Needed at 40,000 a year, this tyre gives a 170 g toy car its grip on smooth indoor floors and sets the axle 15 mm above them. It goes over a plastic rim 10.5 mm wide which, from the outer face, is 21.4 mm across for the first 2.7 mm and then about 26.4 mm, with a bead 27.6 mm across whose square back lies at 7 mm. Each driven tyre passes about 0.33 N to the floor, and pupils fit it by hand without glue.

Without glue, the tyre has to hold by its own stretch and by the bead. TPE gives the stretch and the grip, and is moulded like the other plastics, with no curing.

The inside follows the rim but is 0.3 mm smaller on the radius. That is 0.3 / 12.9 = 2.3 % stretch over the barrel. On its way there the inner edge must pass the bead, at 0.9 / 12.9 = 7 %, which in soft TPE is still easy for young hands. A groove takes the bead, and its square edge at 7 mm stops the tyre creeping off.

The outside is 30 mm across, which leaves 2.1 mm of rubber over the barrel and 4.6 mm over the outer lip. The tread has three grooves round it and slanting cuts across, none deeper than 0.3 mm. So shallow a pattern strips out of a plain cavity, where a deep one would need a mould in segments. The edges are rounded by 1.3 mm outside and 0.7 mm inside.

The part in CadQuery (millimetres):

```python
"""Tyre."""

import math
import cadquery as cq

DRAFT = 1
TYRE_D, WHEEL_W, TYRE_EDGES = 30, 10.5, (1.3, 0.7)
TYRE_STRETCH = 0.3  # on the radius
BEAD_Z, BEAD_H, BEAD_RAMP, BEAD_LAND = 7, 0.6, 1.2, 0.5  # round the rim, in a groove of the tyre
TREAD_ROWS, TREAD_PITCH, TREAD_BLOCKS, TREAD_SLANT = 4, 2.3, 20, 12
GROOVE_W, GROOVE_DEPTH = 0.4, 0.3
LIP_R = 10.7
BARREL_R = 13.2
SPOKE_FACE = 2.7


def middle(a, b):
    return (a + b) / 2


def rim_line(less=0):
    """The rim's outside as (r, z), from the lip to the inner edge. The tyre rides up the bead's ramp and drops behind its square back."""
    lean, crest, ramp = math.tan(math.radians(DRAFT)), BARREL_R + BEAD_H, BEAD_Z - BEAD_LAND - BEAD_RAMP
    seat = BARREL_R - lean * (ramp - SPOKE_FACE)
    line = [(LIP_R, 0), (LIP_R + lean * SPOKE_FACE, SPOKE_FACE), (seat - 0.5, SPOKE_FACE), (seat, SPOKE_FACE + 0.5), (BARREL_R, ramp),
            (crest - lean * BEAD_LAND, BEAD_Z - BEAD_LAND), (crest, BEAD_Z), (BARREL_R, BEAD_Z), (BARREL_R - lean * (WHEEL_W - BEAD_Z), WHEEL_W)]
    return [(r - less, z) for r, z in line]


r = TYRE_D / 2
grooves = [WHEEL_W / 2 + (k - TREAD_ROWS / 2) * TREAD_PITCH for k in range(1, TREAD_ROWS)]
outer, inner = TYRE_EDGES
tyre = (
    cq.Workplane("XZ")
    .polyline(rim_line(TYRE_STRETCH)[::-1])
    .lineTo(r - outer, 0)
    .tangentArcPoint((r, outer), relative=False)
    .lineTo(r, WHEEL_W - inner)
    .tangentArcPoint((r - inner, WHEEL_W), relative=False)
    .close()
    .revolve(360, (0, 0, 0), (0, 1, 0))
)
tyre = tyre.cut(
    cq.Workplane("XZ")
    .pushPoints([(r, z) for z in grooves])
    .rect(2 * GROOVE_DEPTH, GROOVE_W)
    .revolve(360, (0, 0, 0), (0, 1, 0))
)
for row, (a, b) in enumerate(zip([0, *grooves], [*grooves, WHEEL_W])):
    slant = TREAD_SLANT * (1 if row < TREAD_ROWS / 2 else -1)
    slot = cq.Workplane("XY").box(2 * GROOVE_DEPTH - 0.1, GROOVE_W, b - a).rotate((0, 0, 0), (1, 0, 0), slant).val()
    slots = (
        cq.Workplane("XY", origin=(0, 0, middle(a, b)))
        .polarArray(r, (row + 0.5) * 180 / TREAD_BLOCKS, 360, TREAD_BLOCKS)
        .eachpoint(lambda loc: slot.moved(loc), useLocalCoordinates=True)
    )
    tyre = tyre.cut(slots)

result = tyre
```
